We need a tube that carries the cables through the middle of a hollow robot joint and keeps the gear grease away from them. Each arm has two, so 600 a year.

Measure from the fixed end. There the tube is held in a Ø90 bore in ductile iron, 23 mm deep in one joint and 19 mm in the other. The lip of a Ø90 seal runs on it 172 to 174 mm from that end. Between the two, a gear hub with a Ø94 bore spins round it at about 900 rpm and mustn't touch. Inside, a Ø66 cable bundle sits in rubber bushes of 80 mm outside diameter, one at each end. The joint turns at up to 150°/s, from 0 to 45 °C. The tube carries no load but the cables' pull.

The seal and the bushes leave a 5 mm wall, and the outside has to serve as both a press seat and a seal track. I turn and bore it from C45 tube and grind the outside in one pass to Ø90.08 over the full 180 mm, which ends 6 mm or more past the seal's lip. One diameter needs no step, and it leaves 2 mm to the spinning hub. But plain C45 has about 200 HB, and a lip needs 45 HRC or more, or it wears a groove and lets grease past. So the outside of the last 20 mm at the seal's end is induction-hardened to at least 45 HRC before I grind it.

The 0.08 mm of interference holds the tube and closes the joint to grease without screws. It squeezes the steel by at most 0.08/90 × 205,000 = 180 MPa, which C45 bears. Both ends are chamfered 1 mm inside, and the fixed end 1 mm outside too, so that the tube enters its bore and the bushes start easily. For the seal's lip 1 mm is too little: it leaves the tube's end at Ø88.08, where a Ø90 seal needs a lead-in from about Ø85.5, and the lip could fold or be cut. So the outside chamfer at the seal's end is 2.3 mm deep and 4 mm long (30°). It starts at Ø85.48, and still leaves 2 mm or more of full diameter past the lip.

The model, in build123d:

```python
"""J1 sleeve."""

from build123d import *

SLEEVE1 = (90, 80, 180, 0.08)
SEAL_LEAD = (2.3, 4)  # the outside chamfer that the seal's lip slides up: its depth and length


def outline(points, radius=0):
    with BuildSketch() as sketch:
        turn = sum(a[0] * b[1] - a[1] * b[0] for a, b in zip(points, [*points[1:], points[0]]))
        Polygon(*(points if turn > 0 else points[::-1]), align=None)
        if radius:
            fillet(sketch.vertices(), radius)
    return sketch.face()


def bush(outside, inside, length, lead=0.5, extra=0):
    r, b = outside / 2, inside / 2
    return [(b + lead, 0), (r - lead, 0), (r + extra, lead + extra), (r + extra, length - lead - extra), (r - lead, length), (b + lead, length), (b, length - lead), (b, lead)]


def sleeve_profile(size, extra=0):
    """Its ground outside is pressed in at one end, and carries a lip seal at the other, where the last 20 are induction-hardened."""
    outside, inside, length, press = size
    r, (depth, run) = (outside + press) / 2, SEAL_LEAD
    points = bush(outside + press, inside, length, 1, extra)
    points[3:5] = [(r + extra, length - run * (1 + extra / depth)), (r - depth, length)]
    return points


profile = sleeve_profile(SLEEVE1)

with BuildPart() as part:
    with BuildSketch(Plane.XZ):
        add(outline(profile))
    revolve(axis=Axis.Z)

result = part.part
```
